Join a sealed reducer to its motor plate and enclose the input gears. 3,000 a year. Depths run from the rear face of the housing's flange toward the motor.

- Housing: spigot 160 h7, 12 long, with an O-ring. The robot's sixteen M8 bolts, 25 kN each, clamp through this part on a 175 circle, from 0°. Four M6 screws at 78.75° and every 90° hold it to the housing; jacking screws are reached at 11.25° and 191.25°.
- Inside: the main bearing's fixed outer ring, 145 across, stands out of the housing's spigot down to 14.5, a carrier 130 across turns down to 19, gears sweep 127.5 from 20 to 27, crank ends sweep 87 down to 30.
- Input shaft: a 32 x 47 x 7 lip seal from 46 to 53, and behind it a 50 mm hub from 65.5.
- Motor plate: 120 square, 110 H7 bore, meets this part at 64. Four M6 screws on a 126 circle, at 34° and every 90°, hold it.

Flange up to 190 across. Grease is pumped in here through an M8 x 1 taper plug, reachable when mounted. The pinion depends on this part for its centring.

The bolts settle the material. Under a 13 mm head on a 9 mm hole, 25 kN is about 360 MPa, more than aluminium bears. So it is C45, forged hollow to save steel and mass, turned from both sides and blackened.

The flange is 18 thick. Behind it the neck is 156 across, 3 mm clear of the bolt heads, and then becomes a 120 square with round corners to match the plate.

Inside, the bore steps down with what lies in it: 147 round the bearing, 133 round the carrier and gears, then 108. The gears have 2.75 mm of air round them and 1.5 mm behind, the carrier has 1.5 mm round it, and the neck's flats keep 6 mm of wall. A web holds the lip seal and parts the grease from the motor side.

The 160 pilot and the 109.98 spigot are ground in one holding, so the motor stands true to the gears. Four M6 threads for the plate and the grease port lie in the corners, where the metal is thickest.

The model, in CadQuery:

```python
"""Motor adapter. Of steel, since the mounting bolts clamp through its flange, and hollow on both sides of the web that holds the seal.

Z points from the motor to the output, and 0 is the front face of the housing's flange, so the brief's depth 0 is z = -24."""

from math import cos, hypot, radians, sin, tan
import cadquery as cq

LEAD = 0.5  # lead-in on bores, spigots and threads
DRILL_POINT, JIG_POINT = 140, 118
PILOT_PLAY = 0.02  # the spigot that centres the motor plate stands this much under the plate's bore
PITCH = {6: 1, 8: 1.25, 10: 1.5, 14: 2}  # ISO 261 coarse threads
CLEAR = {6: 6.6, 8: 9}  # ISO 273 clearance holes
HEAD_ROOM = {6: 11, 8: 14}  # counterbores for ISO 4762 heads
INPUT_SEAL = (32, 47, 7)
FLANGE_D, FLANGE_T, SPIGOT_D = 190, 24, 160  # the housing's flange and its rear spigot, 160 h7; this part's flange is as wide
BOLTS, BOLT_D, BOLT_CIRCLE = 16, 9, 175  # for M8 bolts
PORT_M = 8
PORT_PITCH = 1
PORT_THREAD = 10
INLET_ANGLE, INLET_AT = 45, -64  # in a corner of the adapter's neck, well below the heads of the mounting bolts
ADAPTER_DISC_END, ADAPTER_BAND_END, ADAPTER_END = -42, -58, -88
SQUARE, CORNER_D, CORNER_BLEND = 120, 156, 8
CAVITY = [(SPIGOT_D, -36.5), (147, -39.5), (133, -52.5), (108, -69)]  # diameter and floor of each step, the first an H6 pilot
INPUT_SEAL_AT, INPUT_RIB_D, WEB_END, HUB_ROOM = -77, 42, -79, 102
ADAPTER_M = 6
ADAPTER_SCREW_SEAT = -35
ADAPTER_SCREW_START = 67.5
PLATE_BORE, PLATE_SPIGOT_H = 110, 4  # one H7 bore takes the adapter's spigot and the motor's pilot
PLATE_SPIGOT_D = PLATE_BORE - PILOT_PLAY
PLATE_M = 6
PLATE_THREAD = 12
PLATE_SCREW_CIRCLE, PLATE_SCREW_START = 126, 34
HOUSING_TURN = 180 / BOLTS


def polar(r, angle):
    return r * cos(radians(angle)), r * sin(radians(angle))


def around(d, count, start=0.0):
    return [polar(d / 2, start + 360 * k / count) for k in range(count)]


ADAPTER_BOLT_HOLES = around(BOLT_CIRCLE, BOLTS)
ADAPTER_SCREW_HOLES = around(BOLT_CIRCLE, 4, ADAPTER_SCREW_START + HOUSING_TURN)
ADAPTER_JACK_HOLES = around(BOLT_CIRCLE, 2, HOUSING_TURN)
PLATE_SCREWS = around(PLATE_SCREW_CIRCLE, 4, PLATE_SCREW_START)


def broken(corners):
    """An outline of (r, z) corners; a third number chamfers that corner."""
    points = []
    for before, (r, z, *size), after in zip([corners[-1], *corners], corners, [*corners[1:], corners[0]]):
        for other in (before, after) if size else ():
            share = size[0] / hypot(other[0] - r, other[1] - z)
            points.append((r + (other[0] - r) * share, z + (other[1] - z) * share))
        points += [] if size else [(r, z)]
    return points


def turned(corners):
    """A round piece, its half section revolved about Z."""
    return cq.Workplane("XZ").polyline(broken(corners)).close().revolve(360, (0, 0, 0), (0, 1, 0))


def drilled(d, depth, mouth, thread, point=DRILL_POINT):
    """What a drill takes out, from z = 0 down; thread is (diameter, depth)."""
    top = thread[0] / 2
    return turned([
        (0, 0), (top + mouth, 0), (top, -mouth), (top, -thread[1]), (d / 2, -thread[1]),
        (d / 2, -depth), (0, -depth - d / 2 / tan(radians(point / 2))),
    ])


def tap_drill(m):
    return round(m - PITCH[m] + 0.001, 1)


def drill_depth(m, thread):
    return thread + 2.5 * PITCH[m]


def tapped(m, thread):
    return drilled(tap_drill(m), drill_depth(m, thread), LEAD, (m, thread))


def port(depth):
    """A hole for a taper plug."""
    return drilled(PORT_M - PORT_PITCH, depth, LEAD, (PORT_M, PORT_THREAD), JIG_POINT)


def square():
    """The motor's frame size, with round corners that blend into its sides."""
    return cq.Sketch().rect(SQUARE, SQUARE).circle(CORNER_D / 2, mode="i").vertices().fillet(CORNER_BLEND).reset()


INLET_DEPTH = (CORNER_D - CAVITY[-1][0]) / 2 + 1

seat, rib, spigot_end = INPUT_SEAL[1] / 2, INPUT_RIB_D / 2, ADAPTER_END - PLATE_SPIGOT_H
steps = [(d / 2, z) for (d, floor), (_, above) in zip(CAVITY[1:], CAVITY) for z in (above, floor)]
adapter = turned([
    (CAVITY[0][0] / 2, -FLANGE_T, 2 * LEAD), (CAVITY[0][0] / 2, CAVITY[0][1]), *steps,
    (seat, CAVITY[-1][1], 2 * LEAD), (seat, INPUT_SEAL_AT), (rib, INPUT_SEAL_AT), (rib, WEB_END, LEAD),
    (HUB_ROOM / 2, WEB_END), (HUB_ROOM / 2, spigot_end, LEAD), (PLATE_SPIGOT_D / 2, spigot_end, LEAD), (PLATE_SPIGOT_D / 2, ADAPTER_END),
    (CORNER_D / 2, ADAPTER_END), (CORNER_D / 2, ADAPTER_DISC_END), (FLANGE_D / 2, ADAPTER_DISC_END, LEAD), (FLANGE_D / 2, -FLANGE_T, LEAD),
])

neck = cq.Workplane("XY", origin=(0, 0, ADAPTER_END))
neck_height = ADAPTER_BAND_END - ADAPTER_END
adapter = adapter.cut(
    neck.circle(FLANGE_D / 2).extrude(neck_height)
    .cut(cq.Workplane("XY", origin=(0, 0, ADAPTER_END)).placeSketch(square()).extrude(neck_height))
)

front = cq.Workplane("XY", origin=(0, 0, -FLANGE_T))
disc_back = cq.Workplane("XY", origin=(0, 0, ADAPTER_DISC_END))
adapter = (
    adapter
    .copyWorkplane(front).pushPoints(ADAPTER_BOLT_HOLES + ADAPTER_JACK_HOLES).hole(BOLT_D)
    .copyWorkplane(front).pushPoints(ADAPTER_SCREW_HOLES).hole(CLEAR[ADAPTER_M])
    .copyWorkplane(disc_back).pushPoints(ADAPTER_SCREW_HOLES).circle(HEAD_ROOM[ADAPTER_M] / 2)
    .cutBlind(ADAPTER_SCREW_SEAT - ADAPTER_DISC_END)
)

plate_hole = tapped(PLATE_M, PLATE_THREAD).rotate((0, 0, 0), (1, 0, 0), 180)
for x, y in PLATE_SCREWS:
    adapter = adapter.cut(plate_hole.translate((x, y, ADAPTER_END)))

adapter = adapter.cut(
    port(INLET_DEPTH)
    .rotate((0, 0, 0), (0, 1, 0), 90)
    .translate((CORNER_D / 2, 0, INLET_AT))
    .rotate((0, 0, 0), (0, 0, 1), INLET_ANGLE)
)

result = adapter
```
